Between the wrist reducer of a robot and its servo motor, this piece centres the one on the other and encloses the grease round the input gear. Heights count from the reducer's flange face: the reducer's 105 mm pilot rises 30, the gear (30 mm in diameter) ends at 82, and the motor's face, 80 mm square with a 70 mm pilot and four M6 on a 90 mm circle, sits at 90. The reducer's flange is 160 mm across, and its eight M8 screws on a 143 mm circle go on into the wrist housing, whose bore of 124 mm surrounds the piece. The reducer reacts with up to 480 Nm, the motor with 7.5; a grease nipple, a vent and an earth screw, all M6, must be reachable beside the motor. 120 a year.

Motor and gear must run true to the reducer, so I turn the piece from 6061 bar and bore both pilots, 105 and 70 mm, in one chucking.

It is a cup 90 mm high. A 10 mm flange lies between reducer and housing, and the eight M8 screws clamp through it. The 480 Nm thus cross as friction in that joint, 840 N at each screw, and the cup's 9.5 mm wall sees only the motor. Its outside, 0.06 mm under the housing's bore, centres it there.

The roof is 22 mm thick, which gives the motor's M6 threads 15 mm of depth. Chamfers at the mouths of both pilots, 2.8 and 2.1 mm, are seats for O-rings of 2 and 1.5 mm cord, so the grease stays in without cut grooves. The grease and vent ports sit 47 mm off the axis, just outside the motor's 40 mm half width, and the earth thread at 52.

The model, in OpenSCAD:

```openscad
// Motor adapter. Joins motor and reducer and closes the grease room

$fn = 96;
eps = 0.01;

function ring(d, count, start = 0) =
    [for (k = [0 : count - 1]) let (a = start + 360 * k / count) d / 2 * [cos(a), sin(a)]];

CLEAR_M8 = 9;  // ISO 273
RV_FLANGE = 160;
RV_PILOT = 105;
RV_SCREWS = ring(143, 8, 22.5);
ADAPTER_D = 124;
ADAPTER_FLANGE_T = 10;
ADAPTER_H = 90;
ADAPTER_ROOF = 22;
// O-rings in corner seats of 1.4 cords, which squeeze them 18%
REDUCER_CORD = 2;
MOTOR_CORD = 1.5;
CORD_SEAT = 1.4;
GREASE_PORTS = [[-47, 0], [47, 0]];
WRIST_EARTH = [0, -52];
WRIST_MOTOR_PILOT = 70;
WRIST_MOTOR_PCD = 90;

// Holes that go down from a face at a height.
module holes(points, d, depth, face = 0) {
    for (p = points)
        translate([p[0], p[1], face - depth])
            cylinder(d = d, h = depth + eps);
}

function unit(v) = v / norm(v);
function place(corner) = [corner[0] / 2, corner[1]];

// Round piece, from (diameter, z) corners of its half section; a third number chamfers that corner.
module turned(corners) {
    n = len(corners);
    points = [
        for (i = [0 : n - 1])
            let (here = place(corners[i]))
            if (len(corners[i]) == 3)
                for (j = [i + n - 1, i + 1])
                    here + unit(place(corners[j % n]) - here) * corners[i][2]
            else
                here
    ];
    rotate_extrude($fn = 360)
        polygon(points);
}

wall = ADAPTER_H - ADAPTER_ROOF;

difference() {
    turned([
        [RV_PILOT, 0, CORD_SEAT * REDUCER_CORD],
        [RV_FLANGE, 0, 0.5],
        [RV_FLANGE, ADAPTER_FLANGE_T, 0.5],
        [ADAPTER_D - 0.06, ADAPTER_FLANGE_T],
        [ADAPTER_D - 0.06, ADAPTER_H, 1.5],
        [WRIST_MOTOR_PILOT, ADAPTER_H, CORD_SEAT * MOTOR_CORD],
        [WRIST_MOTOR_PILOT, wall],
        [RV_PILOT, wall]
    ]);
    holes(RV_SCREWS, CLEAR_M8, ADAPTER_FLANGE_T + eps, ADAPTER_FLANGE_T);
    holes(ring(WRIST_MOTOR_PCD, 4, 45), 6, 15, ADAPTER_H);
    holes(concat(GREASE_PORTS, [WRIST_EARTH]), 6, 10, ADAPTER_H);
    holes(GREASE_PORTS, 4, ADAPTER_ROOF + eps, ADAPTER_H);
}
```
